The job is a small gear on a layshaft in a robot's elbow. It turns a wheel of 78 teeth, module 1 and 20° pressure angle, whose axis is 56 mm away. Measured from the rear bearing's inner face, the wheel's teeth lie between 13 and 24 mm, and thicken forward by 1° on each flank. A spring pushes the layshaft forward to keep the mesh free of play, and the shaft floats 1 mm each way. The shaft's seat is just under 11 mm and runs from the bearing to a shoulder at 41 mm, with a 4 × 14 mm key centred at 26 mm. The gear has to slide on by hand inside the gearbox, then stay put without play. Beside it, between 28 and 40 mm, another wheel of 90 mm diameter turns on the same axis as the first. Peak torque is 2.2 N m. One per robot, 400 robots a year.

At module 1, 2 × 56 − 78 gives 34 teeth, 36 mm over the tips.

The teeth run from 12 to 25 mm, 1 mm beyond the wheel on both sides, so the wheel's full face stays in mesh while the shaft floats. They thicken toward the rear by 1°, against the wheel's taper, so the spring closes the play.

The gear fills the whole length between bearing and shoulder and cannot move along. In front of the teeth its hub must pass the 90 mm wheel, which leaves 56 − 45 = 11 mm from the shaft's centre. A 20 mm hub clears it by 1 mm, and still has 2.7 mm of wall over the keyway.

The bore is a plain 11 mm, to slide on and be set in retaining compound. The gear is turned from 16MnCr5, hobbed, case-hardened and ground.

The model, in FreeCAD:

```python
"""Turn pinion."""

import math

import FreeCAD as App
import Part
from FreeCAD import Vector

LEAD = 0.5  # lead-in chamfer
KEY_WIDTH, KEY_IN_HUB = 4, 1.8
MODULE, TEETH, TAPER = 1, 34, -1  # sprung free of play
LAY_FLOAT = 1
WHEEL_LEVELS = {5: (28, 40), 6: (13, 24)}


def polar(r, angle):
    return (r * math.cos(math.radians(angle)), r * math.sin(math.radians(angle)))


def slope(angle):
    return math.tan(math.radians(angle))


def flipped(points):
    """The same outline on the other side of the x axis."""
    return [(x, -y) for x, y in points[::-1]]


tip_d = MODULE * (TEETH + 2)
root_d = tip_d - 4.5 * MODULE


def half_tooth(r, thin):
    """Half the angle that an involute tooth of 20 degrees takes up at radius r."""
    pressure, pitch_r = math.radians(20), MODULE * TEETH / 2
    there = math.acos(min(pitch_r * math.cos(pressure) / r, 1))
    thick = MODULE * math.pi / 2 - thin
    return math.degrees(thick / 2 / pitch_r + math.tan(pressure) - pressure - math.tan(there) + there)


def tooth_gap(thin, z):
    """The gap on +x. It reaches a little past the tips; the blank gives their size."""
    root, tip = root_d / 2, tip_d / 2 + 0.03 * MODULE
    foot = MODULE * TEETH / 2 * math.cos(math.radians(20))
    flank = [polar(r, 180 / TEETH - half_tooth(r, thin)) for r in (foot, (foot + tip) / 2, tip)]
    floor = polar(root, 180 / TEETH - half_tooth(foot, thin))
    side = [floor, flank[0]]
    arcs = [flank, [flank[2], (tip, 0), flipped(flank)[0]], flipped(flank)]
    edges = [Part.Arc(*[Vector(x, y, z) for x, y in arc]).toShape() for arc in arcs]
    points = [Vector(x, y, z) for x, y in flipped(side) + side]
    edges += [Part.LineSegment(a, b).toShape() for a, b in zip(points, points[1:])]
    return Part.Wire(edges)


def cut_teeth(blank, z0, z1):
    change = (z1 - z0) * slope(TAPER)
    gap = Part.makeLoft([tooth_gap(change, z0), tooth_gap(-change, z1)], True, True)
    gaps = [gap.rotated(Vector(0, 0, 0), Vector(0, 0, 1), 360 * k / TEETH) for k in range(TEETH)]
    return blank.cut(gaps)


def keyway(bore, z0, z1):
    """Broached along a bore, toward +x."""
    return Part.makeBox(bore / 2 + KEY_IN_HUB, KEY_WIDTH, z1 - z0, Vector(0, -KEY_WIDTH / 2, z0))


PINION_FACE = {axis: (z0 - LAY_FLOAT, z1 + LAY_FLOAT) for axis, (z0, z1) in WHEEL_LEVELS.items()}
PINION_SHOULDER = PINION_FACE[5][1]
levels = PINION_FACE[6]
z0, z1 = levels
hub_r, tip_r, bore = 20 / 2, tip_d / 2, 11

outside = [
    (hub_r - LEAD, 0),
    (hub_r, LEAD),
    (hub_r, z0),
    (tip_r - LEAD, z0),
    (tip_r, z0 + LEAD),
    (tip_r, z1 - LEAD),
    (tip_r - LEAD, z1),
    (hub_r, z1),
    (hub_r, PINION_SHOULDER - LEAD),
    (hub_r - LEAD, PINION_SHOULDER),
]
inside = [
    (bore / 2 + LEAD, 0),
    (bore / 2, LEAD),
    (bore / 2, PINION_SHOULDER - LEAD),
    (bore / 2 + LEAD, PINION_SHOULDER),
]
corners = outside + inside[::-1]
section = Part.Face(Part.makePolygon([Vector(r, 0, z) for r, z in corners + corners[:1]]))

wheel = section.revolve(Vector(0, 0, 0), Vector(0, 0, 1), 360)
wheel = wheel.cut(keyway(bore, 0, PINION_SHOULDER))
wheel = cut_teeth(wheel, *levels)

result = wheel
Part.show(result)
```
